- Bottom of a lubrication pump: connects the pump chamber to suction, outlet and vent.
- Datum: top face and vertical axis; angles from the outlet, seen from above.
- Barrel above: M24×1 spigot with a 22 × 1.5 O-ring, its nose 10 mm deep.
- Three fittings, M10×1 with 8 × 1.5 O-rings, shoulders 15.5 mm from the axis. Outlet: 0°, 17.5 mm down, stud 9.5. Vent: −90°, 17.5 down, stud 7. Suction: 105°, lower, stud 8.
- Hardened spool on the outlet's axis: 7 mm land 7.5 long, then a 5 mm tail 3 long. Chamber pressure on its tail moves it 4 mm outward, to the outlet fitting's nose 12 mm inside the shoulder. There it must close the vent; back, it opens it.
- Oil to 72 bar and 1,000 cSt, −5 to 40 °C.
- Room: 38 mm down, 30 mm from the axis.
- 1,500 a year, from a turning shop.

All passages can be straight holes, which suits a turned and drilled block. It is 6061 aluminium, 35 mm across and 31.5 high. The spool's bore is honed and the body hard anodised, so that hardened steel does not wear the aluminium.

The 7 mm spool bore enters through the outlet port and is 14.5 mm long: 10.5 for the spool and 4 for its travel. The 2 mm vent hole meets it on the body's axis. At rest the spool's front stops 0.5 mm short of that axis and leaves most of the hole open; forward, the land reaches 2.5 mm past it.

Two 3 mm holes drop from the socket's floor, one to the spool's tail and one to the suction port. No passage needs a plug. The suction port lies 24 mm down. Level with the spool, it would leave under 0.2 mm of metal between the bores.

At 72 bar the 24.4 mm sealing land carries 3.4 kN, about 20 MPa in the M24 thread. Spot faces give the fittings flat seats.

The model, in CadQuery:

```python
"""Valve body."""

from math import cos, radians, sin, tan
import cadquery as cq

M10 = (10, 1)
M24 = (24, 1)
EDGE = 0.5
FINE_EDGE = 0.3
SOCKET_L, SOCKET_LAND, SOCKET_OVER, SOCKET_LEAD, RUNOUT = 10.5, 2.5, 0.4, 0.4, 2  # sockets for screwed spigots with an O-ring
BODY_D, BODY_L, BODY_CHAMFER, PORT_FACE, SPOT_D = 35, 31.5, 2.5, 15.5, 20
SUCTION_Z, SUCTION_ANGLE = -24, -100
SPOOL_Z, OUTLET_ANGLE = -17.5, 155
SUCTION_STUD, UNION_STUD, VENT_STUD = 8, 9.5, 7  # M10x1 with an O-ring in the relief, tightened to 6 Nm
PORT_LEAD, PORT_TAPPED, PORT_FLOOR = 30, 1, 2.5  # angle of the ring's lead-in; tap and drill beyond the stud
FEED_D, FEED_R, INTAKE_R, VENT_D = 3, 9.7, 7, 2
SPOOL_D = 7
SPOOL_BACK = 11
REAM_STOCK, REAM_SHORT = 0.2, 0.6  # a blind bore is reamed short of its drilled floor


def turned(*corners):
    """Solid turned about Z from (diameter, z) corners."""
    return (
        cq.Workplane("XZ")
        .polyline([(d / 2, z) for d, z in corners])
        .close()
        .revolve(360, (0, 0, 0), (0, 1, 0))
    )


def gland(thread, angle):
    """Corners of the O-ring's land, down from z = 0; its lead-in opens wider than the ring."""
    wide = thread[0] + SOCKET_OVER
    return [(wide + 2 * SOCKET_LEAD, 0), (wide, -SOCKET_LEAD / tan(radians(angle))), (wide, -SOCKET_LAND)]


def socket(thread):
    """Corners of the mate of a spigot, down from z = 0: sealing land, thread, run-out."""
    d, wide, end = thread[0], thread[0] + SOCKET_OVER, RUNOUT - SOCKET_L
    return [*gland(thread, 20), (d, -SOCKET_LAND - 0.4), (d, end), (wide, end), (wide, -SOCKET_L)]


def reamed(d, deep):
    """Cutter for a blind reamed bore with a flat floor, down from z = 0."""
    drill, end = d - REAM_STOCK, REAM_SHORT - deep
    return turned((0, 0), (d, 0), (d, end), (drill, end), (drill, -deep), (0, -deep))


def valve_port(length):
    """Cutter for the spot face and port of a stud of that length."""
    d, core, end, floor = M10[0], M10[0] - M10[1], -length - PORT_TAPPED, -length - PORT_FLOOR
    return turned((0, length), (SPOT_D, length), (SPOT_D, 0), *gland(M10, PORT_LEAD),
                  (d, -SOCKET_LAND), (d, end), (core, end), (core, floor), (0, floor))


def radial(angle, r, z):
    """A plane on a round body, its normal pointing outward and its x down."""
    x, y = cos(radians(angle)), sin(radians(angle))
    return cq.Plane(origin=(r * x, r * y, z), xDir=(0, 0, -1), normal=(x, y, 0))


OUTLET_PORT, VENT_PORT = radial(0, PORT_FACE, SPOOL_Z), radial(-90, PORT_FACE, SPOOL_Z)
SUCTION_PORT = radial(SUCTION_ANGLE - OUTLET_ANGLE, PORT_FACE, SUCTION_Z)
PORTS = [(SUCTION_PORT, SUCTION_STUD), (OUTLET_PORT, UNION_STUD), (VENT_PORT, VENT_STUD)]
INTAKE_ANGLE = radians(SUCTION_ANGLE - OUTLET_ANGLE)
FEEDS = [(-FEED_R, 0), (INTAKE_R * cos(INTAKE_ANGLE), INTAKE_R * sin(INTAKE_ANGLE))]

body = turned((0, -SOCKET_L), *socket(M24)[::-1], (BODY_D - 2 * EDGE, 0), (BODY_D, -EDGE),
              (BODY_D, BODY_CHAMFER - BODY_L), (BODY_D - 2 * BODY_CHAMFER, -BODY_L), (0, -BODY_L))
for port, length in PORTS:
    body = body.cut(valve_port(length).val().moved(cq.Location(port)))

body = body.cut(reamed(SPOOL_D, PORT_FACE + SPOOL_BACK).val().moved(cq.Location(OUTLET_PORT)))
top = -UNION_STUD - PORT_FLOOR
lead_in = turned((0, top), (SPOOL_D + 2 * FINE_EDGE, top), (SPOOL_D, top - FINE_EDGE), (0, top - FINE_EDGE))
body = body.cut(lead_in.val().moved(cq.Location(OUTLET_PORT)))  # lead-in for the spool

body = body.cut(cq.Workplane(VENT_PORT).circle(VENT_D / 2).extrude(-PORT_FACE))

# pump chamber to the back of the spool and to the suction port
for feed, depth in zip(FEEDS, (-SPOOL_Z, -SUCTION_Z)):
    body = body.cut(cq.Workplane("XY").center(*feed).circle(FEED_D / 2).extrude(-depth))

result = body
```
